An orchard drone makes its mist by flinging liquid off spinning discs, 8,000 of them a year. The disc goes on from below onto a 6 mm shaft with one flat 2.5 mm from its axis, 11 mm long and tapped M3 in its end; taking the shaft's end as datum, a feed pipe points inward with its lowest edge 5.3 mm above, 16 mm from the axis, and the motor's housing starts 19 mm above, the screw heads under it 17.3 mm. It must break up 1.5 L/min evenly at up to 14,000 rpm with no more than 0.06 N m, and keep its balance through farm chemicals and abrasive powders.

Rim speed makes the droplets. At 54 mm and 14,000 rpm the rim runs at 40 m/s, and bringing 0.025 kg/s up to that speed takes 0.025 x 40 x 0.027 = 0.027 N m. That leaves about half of the torque for air drag.

The plate is 2 mm thick. Liquid lands near the hub and spreads outward, then 24 radial ribs split it into equal streams and stop it slipping on the plate. They start 15.5 mm out, where the inward-pointing pipe ends, and rise 4 mm above the datum, which leaves 1.3 mm under the pipe.

An 11 mm hub, 10 mm long on the shaft, centres the disc at the foot of its bore, which widens upward by 0.1 mm a side for draft. Its flat drives it, and an M3 screw from below draws the plate against the shaft's end, which keeps the disc square.

I mould it in PPS with 40 percent glass: it resists the chemicals and stays in shape. Everything draws along the axis, with no slides or side parting to upset the balance.

The model, in CadQuery:

```python
"""Spray disc, from its underside up; the shaft's end, the brief's datum, lies at z = 2."""

import math
import cadquery as cq

DRAFT = 1  # mouldings
CLEAR = {3: 3.4, 4: 4.5, 5: 5.5, 6: 6.6}
DISC_D = 54
DISC_T = 2
DISC_HUB = 12
DISC_RIBS = 24
SHAFT_D = 6
SHAFT_FLAT = 2.5


def tan(degrees):
    return math.tan(math.radians(degrees))


def slab(w, h, x, z0, z1, draft):
    """An oblong at z0, drawn up to z1; it narrows by the draft on its way."""
    inset = (z1 - z0) * tan(draft)
    return (
        cq.Workplane("XY", origin=(x, 0, z0))
        .rect(w, h)
        .workplane(offset=z1 - z0)
        .rect(w - 2 * inset, h - 2 * inset)
        .loft(ruled=True)
    )


def peg(d, z0, z1, draft=0):
    """A round boss or hole, d across at z0; it narrows by the draft toward z1, or widens if that is negative."""
    return (
        cq.Workplane("XZ")
        .polyline([(0, z0), (d / 2, z0), (d / 2 - abs(z1 - z0) * tan(draft), z1), (0, z1)])
        .close()
        .revolve(360, (0, 0, 0), (0, 1, 0))
    )


def flatted(z0, z1, draft):
    """The motor's flatted shaft, or a seat for it that opens toward z1."""
    return peg(SHAFT_D, z0, z1, -draft).cut(slab(4, 8, SHAFT_FLAT + 2, z0, z1, draft))


rib = slab(11, 1.4, DISC_D / 2 - 6, 1, DISC_T + 4, 2).val()
ribs = (
    cq.Workplane("XY")
    .polarArray(0, 0, 360, DISC_RIBS)
    .eachpoint(lambda loc: rib.moved(loc), True)
)

disc = (
    peg(DISC_D, 0, DISC_T, DRAFT)
    .union(peg(SHAFT_D + 5, 0, DISC_HUB, DRAFT))
    .union(ribs)
    .cut(flatted(DISC_T, DISC_HUB, 0.6))
    .cut(peg(CLEAR[3], 0, DISC_T))
)

result = disc
```
